The upper cross tie between the two sides of a toy rover is made from two cross axles, placed end to end in line and at the same angle. Their ends must be coupled by a piece that children push on and pull off. The axles are 4.78 mm over the tips with 1.84 mm arms, and their last 0.8 mm tapers by 25 degrees a side. From the middle of the coupling, each axle should stop 0.1 mm short. On one side another piece begins at 8.1 mm; the other side is free. The tie is pressed together with about 5 N when a wheel lands hard. One per rover, so 100,000 a year.

A sleeve does this with one moulding. ABS is stiff enough to grip the axles and carries 5 N without trouble.

The length is 15.8 mm, which leaves 0.2 mm to the neighbouring bush and gives each axle 7.8 mm of hold. The cross hole is cored from both ends. It flares at the mouths and narrows to 4.74 mm over the tips, 0.04 mm under the axle, so the grip comes on near the end of the stroke.

Over the last 0.8 mm on each side of the middle, the hole tapers by the same 25 degrees as the axle ends. The two tapers meet in a low ridge, and each axle seats on it instead of sliding through.

Outside, the sleeve is 7.4 mm across, with three shallow grooves for the fingers. Four ribs, 1.4 mm wide, run the full length over the middle of the axle's tips and keep the wall there at about 1.3 mm across the grooves. The hole's arms are about 1.9 mm wide, so beside each rib the wall over a tip is thinnest: about 0.95 mm at the bottom of the grooves. ABS still fills that over so short a way, and it is enough for 5 N.

CAD program (CadQuery, mm):

```python
"""Joiner. A ribbed sleeve for two axle ends, which stop on a ridge in its middle."""

import math
import cadquery as cq

U = 8  # hole pitch
DRAFT = 0.6
SLOPE = math.tan(math.radians(DRAFT))
CROSS_D, CROSS_ARM = 4.74, 1.86  # a cross hole at its tightest: it grips the axle's tips and drives it by the flanks
END_GAP = 0.1  # each end of a piece stays this far inside the grid
CROSS_LEAD, CROSS_LEAD_ANGLE, NOSE_L, NOSE_ANGLE = 0.4, 35, 0.8, 25  # a cross hole's mouth and an axle's end taper all round
BUSH_D = 7.4
BUSH_WAIST = 6.7


def drafted(section, z0, z1, angle=DRAFT):
    """A section drawn from z0 to z1, narrowing toward z1."""
    body = section.extrude(abs(z1 - z0), taper=angle)
    if z1 < z0:
        body = body.mirror("XY")
    return body.translate((0, 0, z0))


def cross(d, arm):
    """The section of a cross axle, or of its hole."""
    r, a, fillet = d / 2, arm / 2, 0.3
    tip = math.sqrt(r**2 - a**2)
    start = a + fillet
    middle = start - fillet / math.sqrt(2)
    section = cq.Workplane("XY").moveTo(tip, -a)
    for c, s in ((1, 0), (0, 1), (-1, 0), (0, -1)):  # one arm and the corner after it

        def at(x, y):
            return (x * c - y * s, x * s + y * c)

        section = (
            section.threePointArc(at(r, 0), at(tip, a))
            .lineTo(*at(start, a))
            .threePointArc(at(middle, middle), at(a, start))
            .lineTo(*at(a, tip))
        )
    return section.close()


def cross_socket(mouth, bottom):
    """A cross hole along Z that flares at its mouth and is tightest at its bottom."""
    wider, flare = 2 * abs(mouth - bottom) * SLOPE, 2 * CROSS_LEAD * math.tan(math.radians(CROSS_LEAD_ANGLE))
    throat = mouth + math.copysign(CROSS_LEAD + 0.1, bottom - mouth)
    hole = drafted(cross(CROSS_D + wider, CROSS_ARM + wider), mouth, bottom)
    lead = drafted(cross(CROSS_D + wider + flare, CROSS_ARM + wider + flare), mouth, throat, CROSS_LEAD_ANGLE)
    return hole.union(lead)


half, r, waist = U - END_GAP, BUSH_D / 2, BUSH_WAIST / 2
grooves = [p for z in (-4, 0, 4) for p in ((r, z - 1.2), (waist, z - 0.8), (waist, z + 0.8), (r, z + 1.2))]
sleeve = (
    cq.Workplane("XZ")
    .polyline([(0, -half), (r, -half), *grooves, (r, half), (0, half)])
    .close()
    .revolve(360, (0, 0, 0), (0, 1, 0))
)
ribs = (
    cq.Workplane("XY")
    .box(BUSH_D + 1, 1.4, 2 * half)
    .union(cq.Workplane("XY").box(1.4, BUSH_D + 1, 2 * half))
    .intersect(cq.Workplane("XY").circle(r).extrude(half, both=True))
)
part = sleeve.union(ribs)
for way in (-1, 1):
    part = part.cut(cross_socket(way * half, way * NOSE_L))
    part = part.cut(drafted(cross(CROSS_D, CROSS_ARM), way * NOSE_L, 0, NOSE_ANGLE))

result = part
```
